We need 300,000 tyres a year, three for each pool cleaner. The owner must be able to change one by hand, without glue.

The rim is acetal, 20.8 mm wide. Its radius is 77.2 mm at the inner edge and 77.0 at the outer face. That face has six pockets at its edge, 8.2 mm wide, 2.1 deep and open down to a radius of 75.2. On the inner side, gear teeth open in the wheel's face out to a radius of 70.2 mm, and a drive shaft passes there, reaching 69.9 mm from the wheel's axis. Nothing may touch it.

Fitted, the tyre must measure 160 to 161 mm across, because a sprung roller presses on its tread with 20 N. It may stand out up to 4 mm on either side of the rim. A jammed wheel takes up to 1.1 N m. All run wet, on plaster, tile or vinyl, in chlorinated water and sun.

An owner has to stretch this over a rim, and it has to wear well on plaster, so it is moulded in TPU. It is a channel with a 3.1 mm tread and 2.6 mm side lips, which hold it on without glue.

The channel is 0.3 mm smaller in radius than the rim. That stretch seats the tyre and brings it to 160.6 mm across, but it is too slight to trust for torque in water. Six lugs in the channel's outer corner, 8 mm wide and 1.4 high, enter the rim's pockets. At 1.1 N m they share 1.1 / 0.076 = 14.5 N.

The lips end at a radius of 70.4 mm, just outside the tooth gaps and 0.5 mm clear of the shaft. To leave the mould, the inner lip stretches over the core by 76.9 / 70.4, about 9 %, which TPU allows. The tread's edges are rounded to 2.5 mm.

The model, in CadQuery:

```python
"""Tyre. z is the wheel's axis: 0 at the tyre's outer face, positive outward; the rim's outer face lies at -2.6."""

import math
import cadquery as cq

DRAFT = 1
CORE_DRAFT = 0.6
TYRE_R, TYRE_W, TYRE_EDGE_R = 80, 26, 2.5
TYRE_LIP_R, TYRE_T, TREAD_T = 70.4, 2.6, 3.1
TYRE_KEYS, TYRE_KEY = 6, (1.6, 8, 2)  # lugs in the tyre's channel carry the torque: count; height (inward from the channel's widest radius), width, depth


def tan(degrees):
    return math.tan(math.radians(degrees))


def tyre_keys():
    """The lugs in the corner of the tyre's channel."""
    height, width, depth = TYRE_KEY
    return (
        cq.Workplane("YX", origin=(0, 0, -TYRE_T))
        .polarArray(TYRE_R - TREAD_T, 90, 360, TYRE_KEYS)
        .rect(2 * height, width)
        .extrude(depth, taper=DRAFT)
    )


def make_tyre():
    lean = (TYRE_W - 2 * TYRE_T) * tan(CORE_DRAFT)
    return (
        cq.Workplane("XZ")
        .polyline([
            (TYRE_LIP_R, 0), (TYRE_R, 0), (TYRE_R, -TYRE_W), (TYRE_LIP_R, -TYRE_W), (TYRE_LIP_R, TYRE_T - TYRE_W),
            (TYRE_R - TREAD_T, TYRE_T - TYRE_W), (TYRE_R - TREAD_T - lean, -TYRE_T), (TYRE_LIP_R, -TYRE_T),
        ])
        .close()
        .revolve(360, (0, 0, 0), (0, 1, 0))
        .faces("<Z or >Z").edges(cq.selectors.RadiusNthSelector(-1)).fillet(TYRE_EDGE_R)
        .faces("<Z or >Z").edges(cq.selectors.RadiusNthSelector(0)).fillet(1)
        .union(tyre_keys())
    )


result = make_tyre()
```
